The base carries a floor-mounted robot arm and houses its shoulder motor; 200 are needed a year, for dry indoor use, and its mass matters little because it stands still. Measured from the vertical shoulder axis and the floor face, it takes four M12 floor bolts at x ±90, y ±120 mm and two 8 mm dowels at y ±122; a reducer seat at height 360 with a 212 mm spigot, 5 mm deep, eight M10 screws on a 238 mm circle, a 6 mm dowel on the same circle at 157.5° from +x, and two M6 screws at x = 121, y ±55; and a cable box 130 mm wide on a vertical face at x = 135, with six M6 screws at y ±44 and heights 70, 200 and 330, and two 6 mm dowels, one at y = -44, height 135, and one at y = 44, height 265. The motor, 130 mm square, hangs on the axis between heights 137 and 315 under an adapter 196 mm across, needs access from the front, and sends cables to the box. A curved sheet cover closes the front (-x) with six M3 screws, 37° to either side and at heights 60, 175 and 290; a 221 mm disc, sunk 5 mm into the foot, closes the underside with four M3 screws on a 211 mm circle. The arm loads the top with up to 1,930 N m of tilt and 930 N m of twist.

A hollow column suits a motor on the axis and a load that tilts in every direction. I cast it in grey iron, which is cheap and stiff where mass does not matter.

The column is 262 mm across with 16 mm walls. At its weakest height, through both windows, 1,930 N m gives about 5 MPa, so stiffness and sound casting set the wall, not strength. The M10 holes on the 238 circle would break through a 16 mm wall, so the top 35 mm thickens inward to a 206 mm bore, which still passes the 196 mm adapter.

The foot is 25 mm thick. Its bolts stand 150 mm from the axis, where a 24 mm washer just clears the 6 mm root fillet. The front window is 136 mm wide for the 130 mm motor; the rear one, 60 x 170 mm, passes the cables.

Cast on its side, one core forms the inside and rests in the four openings. Only foot, top and rear pad need milling.

The part in FreeCAD (millimetres):

```python
"""Base."""

import FreeCAD as App
import Part
from FreeCAD import Vector
from math import cos, radians, sin, tan


def polar(pcd, count, start=0.0, centre=(0, 0)):
    turns = [radians(start + 360 * k / count) for k in range(count)]
    return [(centre[0] + pcd / 2 * cos(a), centre[1] + pcd / 2 * sin(a)) for a in turns]


def both_sides(*points):
    return [(x, side * y) for x, y in points for side in (1, -1)]


M = {3: (0.5, 2.5, 8), 6: (1, 5, 15), 10: (1.5, 8.5, 22)}  # pitch, core, depth of a blind thread
LEAD_IN = 0.5
DRAFT = 1
DRILL_POINT = 140
DOWEL_DEPTH = 8
DOWEL_IN_IRON = 5.99
COVER_SCREW = 3
COLUMN_R, COLUMN_WALL, COLUMN_H = 131, 16, 360
FOOT_T, FOOT_X, FOOT_Y, FOOT_NOSE, FOOT_CORNER, FOOT_BLEND = 25, 109, 142, 144, 6, 6
FOOT_HOLES, FOOT_HOLE = both_sides((-90, 120), (90, 120)), 14  # for M12 floor bolts
FOOT_DOWELS, FOOT_DOWEL = both_sides((0, 122)), (8, 8.5)  # 8 H7, 8.5 deep
FOOT_BORE, RIM_BORE, RIM_H = 200, 206, 35
FLOOR_COVER, FLOOR_COVER_SINK, FLOOR_COVER_SCREWS = 221, 5, polar(211, 4, 45)
PAD_X, PAD_W, PAD_Z = 135, 130, 32
REAR_WINDOW, REAR_WINDOW_Z = (60, 170), 195
FRONT_WINDOW, FRONT_WINDOW_Z, WINDOW_R = (136, 230), 175, 12  # passes the J1 motor
HATCH_SCREW_ANGLE = 37
HATCH_SCREW_Z = (60, 175, 290)
SEAT_SPIGOT = 212
SEAT_SPIGOT_H = 5
SEAT_PCD = 238
SEAT_SCREW = 10
TAIL_SCREW = 6
SEAT_SCREWS, SEAT_DOWEL, TAIL_SCREWS = polar(SEAT_PCD, 8), polar(SEAT_PCD, 1, 157.5), both_sides((121, 55))
BOX_SCREWS = [(y, z) for z in (70, 200, 330) for y in (-44, 44)]
BOX_DOWELS = [(-44, 135), (44, 265)]
FLIP = App.Rotation(Vector(1, 0, 0), 180)


def above(points, z):
    """Places on a face that looks up; the Z of a place points out of the metal."""
    return [App.Placement(Vector(x, y, z), App.Rotation()) for x, y in points]


def below(points, z):
    return [App.Placement(Vector(x, y, z), FLIP) for x, y in points]


def facing(points, normal):
    turn = App.Rotation(Vector(0, 0, 1), Vector(*normal))
    return [App.Placement(Vector(*p), turn) for p in points]


def prism(points, length):
    """A closed polygon, extruded along X."""
    return Part.Face(Part.makePolygon(points + points[:1])).extrude(Vector(length, 0, 0))


def turned(profile):
    """A solid of revolution about Z from (diameter, z) corners."""
    points = [Vector(d / 2, 0, z) for d, z in profile]
    face = Part.Face(Part.makePolygon(points + points[:1]))
    return face.revolve(Vector(0, 0, 0), Vector(0, 0, 1), 360)


def bore(shape, profile, places):
    """Sinks a hole of this (diameter, depth) profile at each place."""
    corners = [(0, -profile[0][1])] + [(d, -depth) for d, depth in profile]
    if profile[-1][0]:
        corners.append((0, -profile[-1][1]))
    cutter = turned(corners)
    return shape.cut([cutter.transformed(place.toMatrix()) for place in places])


def drill_tip(d):
    return d / 2 / tan(radians(DRILL_POINT / 2))


def plain(d, depth):
    return [(d, 0), (d, depth)]


def seat(d, depth):
    return [(d + 2 * LEAD_IN, 0), (d, LEAD_IN), (d, depth)]


def tapped(m):
    pitch, core, depth = M[m]
    end = depth + 3 * pitch
    return [(m, 0), (m, depth), (core, depth), (core, end), (0, end + drill_tip(core))]


def reamed(d, depth=DOWEL_DEPTH):
    return [(d, 0), (d, depth), (d - 0.2, depth), (d - 0.2, depth + 1), (0, depth + 1 + drill_tip(d - 0.2))]


def upright_window(size, z, x0, x1):
    """A round-cornered window that runs along X."""
    width, height = size
    window = Part.makeBox(x1 - x0, width, height, Vector(x0, -width / 2, z - height / 2))
    return window.makeFillet(WINDOW_R, [e for e in window.Edges if e.BoundBox.XLength > 1])


def hatch_places(radius):
    turns = [radians(180 + side * HATCH_SCREW_ANGLE) for side in (1, -1)]
    return [place for a in turns for place in facing([(radius * cos(a), radius * sin(a), z) for z in HATCH_SCREW_Z], (cos(a), sin(a), 0))]


def base_body():
    """The column with its foot and rear pad."""
    lean = tan(radians(DRAFT))
    nose = Part.Arc(Vector(-FOOT_X, -FOOT_Y, 0), Vector(-FOOT_NOSE, 0, 0), Vector(-FOOT_X, FOOT_Y, 0)).toShape()
    sides = Part.makePolygon([
        Vector(-FOOT_X, FOOT_Y, 0),
        Vector(FOOT_X, FOOT_Y, 0),
        Vector(FOOT_X + FOOT_Y * lean, 0, 0),
        Vector(FOOT_X, -FOOT_Y, 0),
        Vector(-FOOT_X, -FOOT_Y, 0),
    ])
    foot = Part.Face(Part.Wire([nose] + sides.Edges)).extrude(Vector(0, 0, 2 * FOOT_T))
    corners = [e for e in foot.Edges if e.BoundBox.ZLength > FOOT_T and abs(e.CenterOfMass.y) > 1]
    foot = foot.makeFillet(FOOT_CORNER, corners)

    # the drafted top of the foot, with a blend up to the column
    x = -2 * FOOT_NOSE
    roof = prism([
        Vector(x, -2 * FOOT_Y, FOOT_T - FOOT_Y * lean),
        Vector(x, 0, FOOT_T + FOOT_Y * lean),
        Vector(x, 2 * FOOT_Y, FOOT_T - FOOT_Y * lean),
        Vector(x, 0, 4 * FOOT_T),
    ], 4 * FOOT_NOSE)
    blend = Part.makeCylinder(COLUMN_R + FOOT_BLEND - 1, FOOT_BLEND + 1, Vector(0, 0, FOOT_T - 1))
    blend = blend.cut(Part.makeTorus(COLUMN_R + FOOT_BLEND - 0.2, FOOT_BLEND, Vector(0, 0, FOOT_T + FOOT_BLEND - 0.5)))
    foot = foot.cut(roof.cut(blend))

    column = Part.makeCylinder(COLUMN_R, COLUMN_H)
    x, drop = COLUMN_R - 2 * COLUMN_WALL, PAD_W / 2 * lean
    pad = prism([
        Vector(x, -PAD_W / 2, PAD_Z + drop),
        Vector(x, 0, PAD_Z),
        Vector(x, PAD_W / 2, PAD_Z + drop),
        Vector(x, PAD_W / 2, COLUMN_H),
        Vector(x, -PAD_W / 2, COLUMN_H),
    ], PAD_X - x)
    body = foot.fuse(column).removeSplitter().fuse(pad).removeSplitter()
    edges = [e for e in body.Edges if e.BoundBox.ZLength > COLUMN_H / 2 and x < e.CenterOfMass.x < COLUMN_R - 1]
    return body.makeFillet(FOOT_BLEND, edges)


def base_room(reach=1):
    """The cored inside and its openings, which run on past the walls by reach."""
    inside, ease = 2 * (COLUMN_R - COLUMN_WALL), 12
    room = turned([(0, -reach), (FOOT_BORE, -reach), (FOOT_BORE, FOOT_T), (inside, FOOT_T + ease), (inside, COLUMN_H - RIM_H - ease),
                   (RIM_BORE, COLUMN_H - RIM_H), (RIM_BORE, COLUMN_H + reach), (0, COLUMN_H + reach)])
    edges = [e for e in room.Edges if isinstance(e.Curve, Part.Circle) and e.Curve.Radius > RIM_BORE / 2 + 1]
    return [
        room.makeFillet(ease, edges),
        upright_window(REAR_WINDOW, REAR_WINDOW_Z, 0, PAD_X + reach),
        upright_window(FRONT_WINDOW, FRONT_WINDOW_Z, -COLUMN_R - reach, 0),
    ]


base = base_body()
for hollow in base_room():
    base = base.cut(hollow)
base = bore(base, seat(SEAT_SPIGOT, SEAT_SPIGOT_H + 1), above([(0, 0)], COLUMN_H))
base = bore(base, tapped(SEAT_SCREW), above(SEAT_SCREWS, COLUMN_H))
base = bore(base, tapped(TAIL_SCREW), above(TAIL_SCREWS, COLUMN_H))
base = bore(base, reamed(DOWEL_IN_IRON), above(SEAT_DOWEL, COLUMN_H))
base = bore(base, plain(FOOT_HOLE, FOOT_T + FOOT_BLEND), below(FOOT_HOLES, 0))
base = bore(base, reamed(*FOOT_DOWEL), below(FOOT_DOWELS, 0))
base = bore(base, plain(FLOOR_COVER + 1, FLOOR_COVER_SINK), below([(0, 0)], 0))
base = bore(base, tapped(COVER_SCREW), below(FLOOR_COVER_SCREWS, FLOOR_COVER_SINK))
base = bore(base, tapped(6), facing([(PAD_X, y, z) for y, z in BOX_SCREWS], (1, 0, 0)))
base = bore(base, reamed(DOWEL_IN_IRON), facing([(PAD_X, y, z) for y, z in BOX_DOWELS], (1, 0, 0)))
# these start 1 mm clear of the round wall
base = bore(base, [(COVER_SCREW, -1)] + tapped(COVER_SCREW)[1:], hatch_places(COLUMN_R))

result = base.removeSplitter()
Part.show(result)
```
